Two battery packs travel under a drone's frame and come out from below as one unit. Design what they lie on; 60 a year. Datum: aircraft centre, x right as seen from the front, y aft.

- Packs: 62 × 168 mm, 1.3 kg each, centred at x = ±33, y = 0. Two straps at y = ±26 go round both packs and this part, 128 mm wide in all.
- It hangs on four posts at (±56, ±92) by M3 screws from below.
- The packs' plugs leave at the rear, at x = ±33, and a finger must reach them from below near y = 100.
- A 40 mm fan stands at (0, 107), blows down through a 37.4 mm bore, and is screwed from above with M3 at (-16, 91) and (16, 123).
- A cover below is screwed up to it with M2.5 at (±29, 122).
- The body around it allows x = ±68, y = -105 to 129. Aft of y = 92 it narrows, to x = ±62 at y = 104 and ±39 at y = 129.
- At a parachute's opening the packs press down with 153 N.

Everything here lies in one plane, so it is a flat plate, cut by laser from 2 mm 5052-H32. No bends means no bending tolerance between the four posts.

It is 128 mm wide, the width of both packs, so the straps run straight down its edges. It tapers at the rear with the body, round the fan.

Six windows of 38 × 40 mm under the packs bring it to about 90 g. They leave a 28 mm strip in the middle and 12 mm at each side. If the packs lay limp, 153 N over their 168 mm, on posts 184 mm apart, would make 3.8 N m in those 52 mm, about 110 MPa; the alloy yields near 190. Stiff packs that reach almost to the posts lower this further.

Two windows of 21 × 29 mm at y = 100 let a finger reach the plugs. The fan's hole is 35.6 mm, 1.8 mm under its bore, so the frame has a seat all round. Holes for self-clinching nuts take the fan's and the cover's screws, since 2 mm is too thin to tap. The fan's nuts set the size of the fan's hole: M3 clinch nuts need 4.8 mm from their centres to an edge, or the edge bulges and grips them less. The 35.6 mm hole leaves just that; one of 36.4 mm would leave only 4.4 mm.

The model, in build123d:

```python
"""Battery tray."""

from types import SimpleNamespace
from build123d import *

def mirrored(x, y):
    return [(-x, y), (x, y)]


def corners(x, y):
    return mirrored(x, -y) + mirrored(x, y)


CLEAR = {2: 2.4, 2.5: 2.9, 3: 3.4, 4: 4.5}  # for screws, by thread
CLINCH_HOLE = {2.5: 4.2, 3: 4.2, 4: 5.4}
SHEET = 2
PLATE_R = 4
PAN_SCREWS = mirrored(29, 122)
PACK_X = 33
PACK_Y = 0
TRAY = [(64, -99), (64, 98), (37, 128.5)]
TRAY_WINDOWS = [(x, PACK_Y + y, 38, 40) for x in (-PACK_X, PACK_X) for y in (-52, 0, 52)]
PLUG_WINDOWS = [(x, y, 21, 29) for x, y in mirrored(PACK_X, 100)]
PILLARS = corners(56, 92)
FAN_Y, FAN = 107, SimpleNamespace(side=40, depth=10, bore=37.4, hub=21, blades=7, screws=[(-16, -16), (16, 16)])


def both_sides(half):
    return half + [(-x, y) for x, y in half[::-1]]


def holes(points, diameter):
    """Round holes in the sketch that is open."""
    with Locations(points):
        Circle(diameter / 2, mode=Mode.SUBTRACT)


def windows(rows):
    for x, y, width, length in rows:
        with Locations((x, y)):
            RectangleRounded(width, length, PLATE_R, mode=Mode.SUBTRACT)


FAN_SCREWS = [(x, FAN_Y + y) for x, y in FAN.screws]

with BuildPart() as tray:
    with BuildSketch() as outline:
        Polygon(*both_sides(TRAY), align=None)
        fillet(outline.vertices(), PLATE_R)
        windows(TRAY_WINDOWS + PLUG_WINDOWS)
        holes([(0, FAN_Y)], FAN.bore - 1.8)  # its edge stays 4.8 mm from the centres of the fan's clinch nuts
        holes(PILLARS, CLEAR[3])
        holes(FAN_SCREWS + PAN_SCREWS, CLINCH_HOLE[3])
    extrude(amount=SHEET)

result = tray.part
```
